The lid of this benchtop instrument swings 25 degrees about one axis at the rear, some 7,500 times in five years. Please design the shaft it turns on.

The shaft stands between two steel chassis sides, 1.5 mm thick, whose inner faces are 297 mm apart. Each has a 5.2 mm hole on the axis. The shaft should also tie the sides together. The lid is hung with the shaft already in it.

Two plastic bushes with a 10.2 mm bore turn on the shaft, each from 106 to 148.2 mm from its middle. The lid's arms load them 109 mm from the middle.

Worst load: somebody tugs the open lid with 50 N, 230 mm from the axis. The gas springs stop it at a lever of 33 mm, so they pull with 348 N and the hinge sees at most 400 N, half on each arm. The area is wiped with 70% ethanol. Plan for 1,000 a year.

One shaft right across keeps both bushes in line, which two separate stubs on folded sheet would not do by themselves.

It is a plain 10 mm bar, 297 mm long, so it just fills the space between the sides. An M5 screw through each side pulls the sheet against its end, and the shaft becomes a cross-tie. With no step or collar, it slides through both bushes from one side.

Each arm brings 200 N at 39 mm from the chassis side. The bending moment is 200 x 39 = 7,800 N mm, and 7,800 / 98 mm³ = 80 MPa, which 303 stainless steel carries without yielding.

The ends are tapped 13 mm deep. An M5 x 12 screw uses 10.5 mm of that after passing the sheet, so it cannot bottom.

Bright 303 bar comes at size, cuts freely and needs no coating that the bushes would rub off. The lathe only faces, drills and taps the ends.

CAD program (OpenSCAD, mm):

```openscad
// Pivot shaft.

$fn = 96;

SHEET = 1.5;
SIDE = 150;
PIVOT_D = 10;
PIVOT_THREAD = 13;

half = SIDE - SHEET;
eps = 0.01;

// Blind hole, down from the origin
module hole(d, depth = 8) {
    translate([0, 0, -depth])
        cylinder(d = d, h = depth + eps);
}

difference() {
    cylinder(d = PIVOT_D, h = 2 * half, center = true);

    for (end = [0, 1])
        mirror([0, 0, end])
            translate([0, 0, half]) {
                hole(5, PIVOT_THREAD);
                hole(4.2, PIVOT_THREAD + 1.5);
            }
}
```
